- Links a lifting lug to the stud that ties a vehicle's shell to its frame.
- Datum: the stud's axis, x outward to the lug.
- Stud: M12, hangs down from this piece.
- Lug: a 12 mm plate, 56 mm long, its near face at x = 111 and its middle at 117.
- Underneath: the shell's 4 mm stainless ledge, which starts at x = −28. It reaches at least 33 mm to one side of the stud's line and further to the other, and may share the load.
- Load: 4 kN upward at the lug, a quarter of twice the vehicle's weight.
- Fire heat and spray.
- 120 a year.

The lug pulls up 117 mm from the stud, so the bending moment at the stud is 4000 × 117 = 468 N m. That is far too much for a 4 mm ledge.

I lay a flat bar on it: 135 × 50 × 15 mm, laser-cut from stainless 304 so that it welds to ledge and lug. The stud's hole leaves 38 mm of width. The bar alone would see 468 000 / (38 × 15² / 6) = 328 MPa, which is over yield. It must therefore be welded along its sides to the ledge. With an 80 mm strip of ledge the section modulus is about 2600 mm³ and the stress about 180 MPa.

That is under yield by a small margin, and the shell's walls help. I ask for a proof lift.

The hole is drilled and tapped M12 through the full 15 mm, which holds the stud upright for welding.

The model, in OpenSCAD:

```openscad
// Lug beam.

$fn = 96;

LEDGE_X = 338;
LUG_T = 12;
LUG_X = 483;
LUG_BEAM = [50, 15];
BRACKET_SCREW_X = 366;
SHELL_STUD_D = 12;

eps = 0.01;

x_min = LEDGE_X + 4 - BRACKET_SCREW_X;
x_max = LUG_X - LUG_T / 2 - BRACKET_SCREW_X;

difference() {
    translate([x_min, -LUG_BEAM[0] / 2, 0])
        cube([x_max - x_min, LUG_BEAM[0], LUG_BEAM[1]]);
    translate([0, 0, -eps])
        cylinder(d = SHELL_STUD_D, h = LUG_BEAM[1] + 2 * eps);
}
```
